- Task: carry the tool's rotation through a robot's forearm, inside another turning tube.
- Positions run from the shaft's front end (mm).
- A pinion, 15 bore and 15 long, sits at 0–15; a wheel, 15 bore and 24 long, at 606–630. Both have 5 mm keyways.
- Needle rollers without an inner ring, for an 18 shaft, at 16–28; a lip seal 18 × 24 × 3 at 28–31.
- A ball bearing, 15 × 32 × 9, at 642–651 takes all end thrust.
- Between 31 and 603 the tube's bore is 22.
- Torque: 20 N·m rated, 29 N·m at the peak, both ways.
- Oil at both ends.
- One for each robot, 1,500 a year.

Twist matters more than strength. The tube's bore allows 22 mm, so the shaft is 19 mm over its long middle, which leaves 1.5 mm all round for run-out. At 29 N·m it twists about 0.9° over that length. In the 15 mm ends, taken without their key seats, the shear stress is about 44 MPa.

It is turned from bright bar. The needles run straight on the steel, so it is 16MnCr5, case-hardened where needles and seal run and ground at both ends. The track is 18 mm from 15 to 36 mm, a little longer than needles and seal.

Both ends step down to 15 mm. The front shoulder locates the pinion and the rear one, at 606 mm, the wheel. An M6 thread in the rear end clamps the wheel, a spacer and the ball bearing against that shoulder. The shaft ends 0.5 mm inside the bearing's face, so that the screw's washer presses on the ring and not on the shaft.

The part in build123d (millimetres):

```python
"""Drive shaft."""

import math
from dataclasses import dataclass, replace
from build123d import *

X, Y, Z = Vector(1, 0, 0), Vector(0, 1, 0), Vector(0, 0, 1)
PITCH = {3: 0.5, 4: 0.7, 5: 0.8, 6: 1, 8: 1.25, 10: 1.5, 12: 1.75, 16: 2, 20: 2.5}  # ISO 261
TAP_DRILL = {3: 2.5, 4: 3.3, 5: 4.2, 6: 5, 8: 6.8, 10: 8.5, 12: 10.2, 16: 14, 20: 17.5}


@dataclass(frozen=True)
class Holes:
    """Like holes with their mouths at points, looking toward out. kind: drill, tap or ream."""

    points: list
    out: Vector
    d: float
    depth: float
    kind: str = "drill"
    through: bool = False
    fine: float = 0

    @property
    def pitch(self):
        return self.fine or PITCH[self.d]

    @property
    def pilot(self):
        if self.kind == "tap":
            return self.d - self.fine if self.fine else TAP_DRILL[self.d]
        return self.d - 0.2 if self.kind == "ream" else self.d

    @property
    def pilot_depth(self):
        if self.through or self.kind == "drill":
            return self.depth
        return self.depth + (2 * self.pitch if self.kind == "tap" else 1)

    def seen_from(self, place):
        """The same holes in the coordinates of a piece that stands at place."""
        local = Plane(place).to_local_coords
        return replace(self, points=[local(Vector(p)) for p in self.points], out=local(place.position + self.out))


def facing(at, way):
    """A plane at a point, its normal along way and its x as near to X as can be (to Y, if it looks along X)."""
    across = Y if abs(way.X) > 0.9 else X
    return Plane(origin=at, x_dir=across - way * across.dot(way), z_dir=way)


def stepped(z, *steps):
    """(diameter, z) along a turned face that starts at z; each step is a diameter and where it ends."""
    points = []
    for d, end in steps:
        points += [(d, z), (d, end)]
        z = end
    return points


def half_section(outside, inside=(), edge=0.5, rim=0):
    """(radius, z) round the half section of a turned piece, its square outer edges chamfered as lead-ins, but for those on the diameter rim."""
    inside = inside or [(0, outside[0][1]), (0, outside[-1][1])]
    corners = [Vector(d / 2, z) for d, z in [*outside, *inside[::-1]]]
    points = []
    for before, here, after in zip(corners[-1:] + corners, corners, corners[1:] + corners):
        a, b = (here - before).normalized(), (after - here).normalized()
        size = min(edge, 0.4 * (here - before).length, 0.4 * (after - here).length)
        points += [here - a * size, here + b * size] if here.X not in (0, rim / 2) and a.cross(b).Z > 0.999 and size > 0.15 else [here]
    return [(round(p.X, 4), round(p.Y, 4)) for p in points]


TIGHT = 0.01  # mean interference of bearing rings: k5 on shafts, M7 in housings; shoulders, spacers and circlips take the thrust
KEYS = {5: (5, 3, 2.3), 6: (6, 3.5, 2.8), 8: (7, 4, 3.3), 10: (8, 5, 3.3)}  # DIN 6885: height, depth in the shaft, depth in the hub


@dataclass(frozen=True)
class Round:
    """A turned piece along z: half section, teeth (gear, from, to), keyway of its bore (width, bore) and key seats (width, shaft, middle, length)."""

    section: list
    teeth: tuple = ()
    keyway: tuple = ()
    key_seats: tuple = ()


SHAFT_FROM = -769
SHAFT_TO = -118.5
SHAFT_L = SHAFT_TO - SHAFT_FROM
SHAFT_WHEEL_X = -163
DRIVE_SHAFT_SEAL = (18, 24, 3)
DRIVE_SHAFT = Round(half_section(stepped(0, (15 + TIGHT, 15), (DRIVE_SHAFT_SEAL[0], 36))
                                 + stepped(39, (19, SHAFT_WHEEL_X - SHAFT_FROM), (15 + TIGHT, SHAFT_L))),
                    key_seats=((5, 15, 8, 12), (5, 15, SHAFT_WHEEL_X - SHAFT_FROM + 12, 12)))


def polygon(points, plane=Plane.XY):
    return plane * Face(Wire.make_polygon(points))


def spun(profile, at=(0, 0, 0), way=Z):
    """A solid of revolution about way through at, from (radius, height) or (radius, height, fillet)."""
    face = polygon([p[:2] for p in profile])
    for r, h, *blend in profile:
        if blend:
            face = face.fillet_2d(blend[0], [face.vertices().sort_by_distance((r, h, 0))[0]])
    return facing(at, way) * Solid.revolve(Plane.XZ * face, 360, Axis.Z)


def block(x0, x1, y0, y1, z0, z1):
    return Solid.make_box(abs(x1 - x0), abs(y1 - y0), abs(z1 - z0), Plane((min(x0, x1), min(y0, y1), min(z0, z1))))


def cut(*solids):
    add(list(solids), mode=Mode.SUBTRACT)


def turn(section, mode=Mode.ADD):
    revolve(polygon(section, Plane.XZ), Axis.Z, mode=mode)


def drill(*sets):
    tools = []
    for holes in sets:
        r, pilot, deep = holes.d / 2, holes.pilot / 2, holes.pilot_depth
        floor = [(0, -deep - 1), (r, -deep - 1)] if holes.through else [(0, -deep - 0.6 * pilot), (pilot, -deep)]
        step = [(pilot, -holes.depth), (r, -holes.depth)] if deep > holes.depth else []
        tool = spun([*floor, *step, (r, 1), (0, 1)])
        tools += [facing(p, holes.out) * tool for p in holes.points]
    cut(*tools)


def half_tooth(gear, teeth, radius):
    """Half the angle that an involute tooth takes at a radius."""
    pressure = math.radians(gear.pressure)
    there = math.acos(min(1, gear.module * teeth / 2 * math.cos(pressure) / radius))
    return (math.pi / 2 + 2 * gear.shift * math.tan(pressure) - gear.backlash / gear.module) / teeth + math.tan(pressure) - pressure - math.tan(there) + there


def hob(gear, low, high):
    """Cuts the gaps of a spur gear; a tooth stands on +x."""
    tip, root = gear.tip_d / 2 + 0.05, gear.tip_d / 2 - 2.25 * gear.module
    start = max(root, gear.r * math.cos(math.radians(gear.pressure)))
    edges = []
    for k in range(gear.teeth):
        def at(radius, side, tooth=k):
            angle = 2 * math.pi * tooth / gear.teeth + side * half_tooth(gear, gear.teeth, radius)
            return Vector(radius * math.cos(angle), radius * math.sin(angle), low)
        for side in (-1, 1):
            edges.append(Edge.make_three_point_arc(*[at(r, side) for r in (start, (start + tip) / 2, tip)]))
            if start > root:
                edges.append(Edge.make_line(at(root, side), at(start, side)))
        edges += [Edge.make_line(at(tip, -1), at(tip, 1)), Edge.make_line(at(root, 1), at(root, -1, k + 1))]
    teeth, plane = Wire(edges), Plane.XY.offset(low)
    if gear.rim:
        turn(band(2 * root - 1, 2 * tip, low, high), Mode.SUBTRACT)
        add(Solid.extrude(Face(teeth, [Wire.make_circle(root - 0.5, plane)]), Z * (high - low)))
    else:
        cut(Solid.extrude(Face(Wire.make_circle(tip + 1, plane), [teeth]), Z * (high - low)))


def key_seat(width, shaft, middle, length):
    with BuildSketch(Plane((shaft / 2 - KEYS[width][1], 0, middle), x_dir=Z, z_dir=X)) as slot:
        SlotOverall(length, width)
    extrude(slot.sketch, width, mode=Mode.SUBTRACT)


def keyway(width, bore):
    cut(block(0, bore / 2 + KEYS[width][2], -width / 2, width / 2, -200, 200))


def make_round(piece):
    with BuildPart() as part:
        turn(piece.section)
        if piece.keyway:
            keyway(*piece.keyway)
        for sizes in piece.key_seats:
            key_seat(*sizes)
        if piece.teeth:
            hob(*piece.teeth)
    return part.part


DRIVE_SHAFT_TAP = Holes([(0, 0, SHAFT_L)], Z, 6, 12, "tap")


def band(inner, outer, low, high, play=0):
    """The half section of a plain ring."""
    return [(inner / 2 - play, low - play), (outer / 2 + play, low - play), (outer / 2 + play, high + play), (inner / 2 - play, high + play)]


with BuildPart() as part:
    add(make_round(DRIVE_SHAFT))
    drill(DRIVE_SHAFT_TAP)

result = part.part
```
